Design the lid for the rear of a servo motor, where installers reach the plugs and where the motor, about 3.2 kg, may be stood on the bench. It closes a 70 mm square housing with 4 mm corner radii over a 0.5 mm rubber gasket, using M3 threads at (±29.5, ±29.5) from the centre; nothing may stick out behind it, it must be earthed through its screws although the gasket insulates it, and the yearly need is 600.

A flat square with four holes needs no tool: it is laser-cut from 4 mm 5052-H32 sheet, then drilled and countersunk in a jig. The outline matches the housing.

The screws are 59 mm apart with nothing between them, so the plate itself must press the gasket along each side; 4 mm keeps it stiff. It also leaves 2.25 mm of metal under the countersinks.

Those are 6.9 mm across for a 6.72 mm head, which ends just below the surface, so the motor stands flat. The cover is painted yellow, but the countersinks are masked: bare metal under each head carries the earth connection past the gasket.

The model, in build123d:

```python
"""End cover."""

from build123d import *

M3_CLEAR = 3.4
FRAME, BODY_R = 70, 4
COVER_T = 4
CORNER_PITCH = 59
COVER_SINK_D = 6.9


def corners(dx, dy):
    return [(sx * dx / 2, sy * dy / 2) for sx, sy in ((1, 1), (-1, 1), (-1, -1), (1, -1))]


CORNER_SCREWS = corners(CORNER_PITCH, CORNER_PITCH)


def from_below(points, z=0):
    return [Location((x, y, z), (180, 0, 0)) for x, y in points]


with BuildPart() as cover:
    with BuildSketch():
        RectangleRounded(FRAME, FRAME, BODY_R)
    extrude(amount=COVER_T)
    with Locations(from_below(CORNER_SCREWS)):
        CounterSinkHole(M3_CLEAR / 2, COVER_SINK_D / 2, counter_sink_angle=90)

result = cover.part
```
